Two inductive switches tell a robot when its lifting platform nears either end of its 70 mm stroke. Design what holds them both. Datum: the underside and front face of a steel cross tube, 40 mm high.

- The tube's front face has two M5 threads, 50 mm apart and 20 mm up.
- Top of stroke: a steel flag, 32 mm wide, rises to height 0. Its middle is 24 mm ahead of the tube.
- Bottom of stroke: the platform's underside comes down to height 109 mm.
- Switches: M12 x 1, flush type, 28 mm long with the cable at the rear, range 4 mm. Each must stand 1 mm from its target at the end of the stroke, adjustable, with no other steel in front of it.
- An actuator runs 50 mm to one side of the threads' middle.
- On the same side a cable duct runs forward past the tube, 15 mm from the threads' middle, at height 72 to 88 mm.
- 40 a year.

One switch has to look down and the other up, on the same line 24 mm ahead of the tube. A channel does this in one piece: a 3 mm S235 blank, laser-cut and folded twice, with two shelves 26 mm wide, which leaves 2 mm to the cable duct.

The lower shelf lies at 3 to 6 mm. Its switch's face, at 1 mm, stands 2 mm below it, so the bracket's own steel is behind the face. The upper shelf's top is at 90 mm, and the upper switch reaches up from it to 108 mm. About 50 mm remain between the switches' rear ends for the cables.

Both shelves are tapped M12 x 1, so a switch is set by turning it and then held by a lock nut.

The back widens to two ears with 5.5 mm holes 50 mm apart. They reach 35 mm to each side and leave 15 mm to the actuator. The ears are outside the shelves, so a key gets straight to the screws.

The part in build123d (millimetres):

```python
"""Switch bracket."""

from functools import cache
from math import radians, sin, tan
from build123d import *

RIGHT, LEFT = -1, 1
SIDES = (RIGHT, LEFT)
CLEAR = {3: 3.4, 4: 4.5, 5: 5.5, 6: 6.6, 8: 9, 10: 11}  # ISO 273 clearance holes
CROSS_H = 40
CROSS_Z = 138
CROSS_BOTTOM = CROSS_Z - CROSS_H / 2
POST_END = CROSS_BOTTOM
SWITCH_FOOT = POST_END + 3
SWITCH_SHELF = 208
SWITCH_REACH = 24
SWITCH_PITCH = 50
SWITCH_T = 3


def outline(points, plane=Plane.XY):
    """A closed sketch through points (u, v) or (u, v, corner radius)."""
    corners, rounds = [Vector(*p[:2]) for p in points], []
    for k, (corner, p) in enumerate(zip(corners, points)):
        a, b = ((corners[n % len(points)] - corner).normalized() for n in (k - 1, k + 1))
        r, half = p[2] if len(p) > 2 else 0, radians(a.get_angle(b)) / 2
        rounds.append((corner + a * r / tan(half), corner + (a + b).normalized() * (r / sin(half) - r), corner + b * r / tan(half)) if r else (corner,))
    edges = []
    for before, arc in zip(rounds[-1:] + rounds, rounds):
        if (arc[0] - before[-1]).length > 1e-6:
            edges.append(Edge.make_line(before[-1], arc[0]))
        if len(arc) == 3:
            edges.append(Edge.make_three_point_arc(*arc))
    face = Face(Wire(edges))
    return plane * (face if face.normal_at().Z > 0 else -face)


def inset(points, by, closed=False):
    """The path that runs so far to the left of these points."""
    corners, out = [Vector(*p[:2]) for p in points], []
    for k, p in enumerate(points):
        before, after = corners[k] - corners[k - 1], corners[(k + 1) % len(points)] - corners[k]
        if not closed:
            before, after = after if k == 0 else before, before if k == len(points) - 1 else after
        a, b = (Vector(0, 0, 1).cross(way.normalized()) for way in (before, after))
        q = corners[k] + (a + b) * by / (1 + a.dot(b))
        out.append((q.X, q.Y, *[r - by if a.cross(b).Z > 0 else r + by for r in p[2:]]))
    return out


def folded(points, t, plane=Plane.XY):
    """The section of a bent sheet: one face follows the points, the metal lies to their left."""
    return outline([*points, *inset(points, t)[::-1]], plane)


def prism(points, start, end, plane=Plane.XY, mode=Mode.ADD):
    extrude(outline(points, plane.offset(start)), end - start, mode=mode)


def bosses(d, places, start, end, plane=Plane.XY, mode=Mode.ADD):
    with Locations(*[plane * Pos(u, v, (start + end) / 2) for u, v in places]):
        Cylinder(d / 2, abs(end - start), mode=mode)


def holes(d, places, start, end, plane=Plane.XY):
    bosses(d, places, start, end, plane, Mode.SUBTRACT)


SIDE_VIEW, END_VIEW = Plane.XZ, Plane.YZ  # (x, z) seen from below; (y, z) seen from one side


@cache
def make_switch_bracket():
    """One switch looks down and sees the flag at the top of the stroke, the other looks up and sees the platform at the bottom.
    x runs across from the threads' middle, y up and z forward; the tube's underside lies at y = 118 and its front face at z = 0."""
    ear, half, root, bend = SWITCH_PITCH / 2 + 10, 13, SWITCH_SHELF - 20, 2 * SWITCH_T
    with BuildPart() as bracket:
        extrude(folded([(SWITCH_FOOT, SWITCH_REACH + half), (SWITCH_FOOT, 0, bend), (SWITCH_SHELF, 0, bend), (SWITCH_SHELF, SWITCH_REACH + half)], SWITCH_T, END_VIEW), half, both=True)
        right = [(ear, CROSS_Z - 8, 6), (ear, CROSS_Z + 12, 6), (half, CROSS_Z + 18, 6), (half, root)]
        prism([*right, *[(-u, *rest) for u, *rest in right[::-1]]], 0, SWITCH_T)
        holes(CLEAR[5], [(s * SWITCH_PITCH / 2, CROSS_Z) for s in SIDES], 0, SWITCH_T)
        holes(12, [(0, SWITCH_REACH)], -SWITCH_SHELF, -SWITCH_FOOT, SIDE_VIEW)  # M12 x 1 for the switches
    return bracket.part


result = make_switch_bracket()
```
